Halfway up a robot's link, a welding hose has to be held beside and above a cable conduit that already lies there.

Datum: middle of the link's machined seat; x across the link, y along it, z outward; mm.

- Seat: two flat lands, 34 along y, from x ±37 to about ±64, with M6 threads 15 deep at x ±55.
- Conduit: 52 across, runs along y at x 0, and rises outward by 1 in 20 toward +y. Its crown is 27.7 above the seat at y 0. It must not be touched.
- Hose clip: foot at z 40, with M6 threads at (−73, 56) and (−31, 56), screwed from behind. It holds the hose 48 above its foot, parallel to y.
- Hose pull: 100 N in any direction.
- Number needed: 400 a year.

The part has to bridge one line and carry another, so it is a hat section with a flag. Strip of 4 mm mild steel, 30 mm wide, is bent four times. Inside it is 64 mm wide and 36 mm high, which clears the conduit by 6 mm at each side and 8 mm above. The conduit rises under the flag, whose far edge, at y 74, still clears it by 4.6 mm.

The clip sits off to one side, so the crown of the hat grows a flat flag that carries its two holes. The flag leaves the crown 48 mm wide, inside the bends. It turns sideways only 15 mm beyond the strip's edge, so the press brake folds the legs without touching it.

At the flag's root a 100 N pull along the hose, 50 mm out, gives 5 N m, or 39 MPa on 48 × 4 mm. A slanting pull is worse: it can bend the root with up to 6.5 N m and twist it with up to 7.2 N m. Even both at once stay below 75 MPa, and the steel yields at 235 MPa. One laser-cut blank makes the whole part, and powder coating finishes it.

The model, in CadQuery:

```python
"""Hose strap."""

import cadquery as cq

CLEAR = {3: 3.4, 4: 4.5, 5: 5.5, 6: 6.6, 8: 9, 10: 11, 12: 13.5, 20: 22}

HOLDER_SPAN = 42
STRAP_T, STRAP_W, STRAP_RISE, STRAP_HALF, STRAP_END, STRAP_HOLDER = 4, 30, 36, 34, 66, (-52, 56)
STRAP_BOLTS = [(-55, 0), (55, 0)]
HOLDER_BOLTS = [(STRAP_HOLDER[0] + x, STRAP_HOLDER[1]) for x in (-HOLDER_SPAN / 2, HOLDER_SPAN / 2)]
STRAP_FLAG = [(-24, 10), (24, 10), (24, 74), (-88, 74), (-88, 36), (-24, 30)]

low, high = STRAP_T, STRAP_RISE + STRAP_T
inner, outer = STRAP_HALF - STRAP_T / 2, STRAP_HALF + STRAP_T / 2
hat = [
    (-STRAP_END, low), (-outer, low), (-outer, high), (outer, high), (outer, low), (STRAP_END, low),
    (STRAP_END, 0), (inner, 0), (inner, STRAP_RISE), (-inner, STRAP_RISE), (-inner, 0), (-STRAP_END, 0),
]

# The hat is bent from sheet with an inside radius of STRAP_T
strap = cq.Workplane("XZ").polyline(hat).close().extrude(STRAP_W / 2, both=True)
strap = (
    strap.edges("|Y")
    .filter(lambda e: abs(e.Center().x) < STRAP_END - 1 and 1 < e.Center().z < high - 1)
    .fillet(STRAP_T)
)
strap = (
    strap.edges("|Y")
    .filter(lambda e: abs(e.Center().x) < STRAP_END - 1 and not 1 < e.Center().z < high - 1)
    .fillet(2 * STRAP_T)
)

flag = (
    cq.Workplane("XY", origin=(0, 0, STRAP_RISE))
    .polyline(STRAP_FLAG)
    .close()
    .extrude(STRAP_T)
    .edges("|Z")
    .fillet(3)
)

result = (
    strap.union(flag)
    .copyWorkplane(cq.Workplane("XY", origin=(0, 0, high)))
    .pushPoints(STRAP_BOLTS + HOLDER_BOLTS)
    .hole(CLEAR[6])
)
```
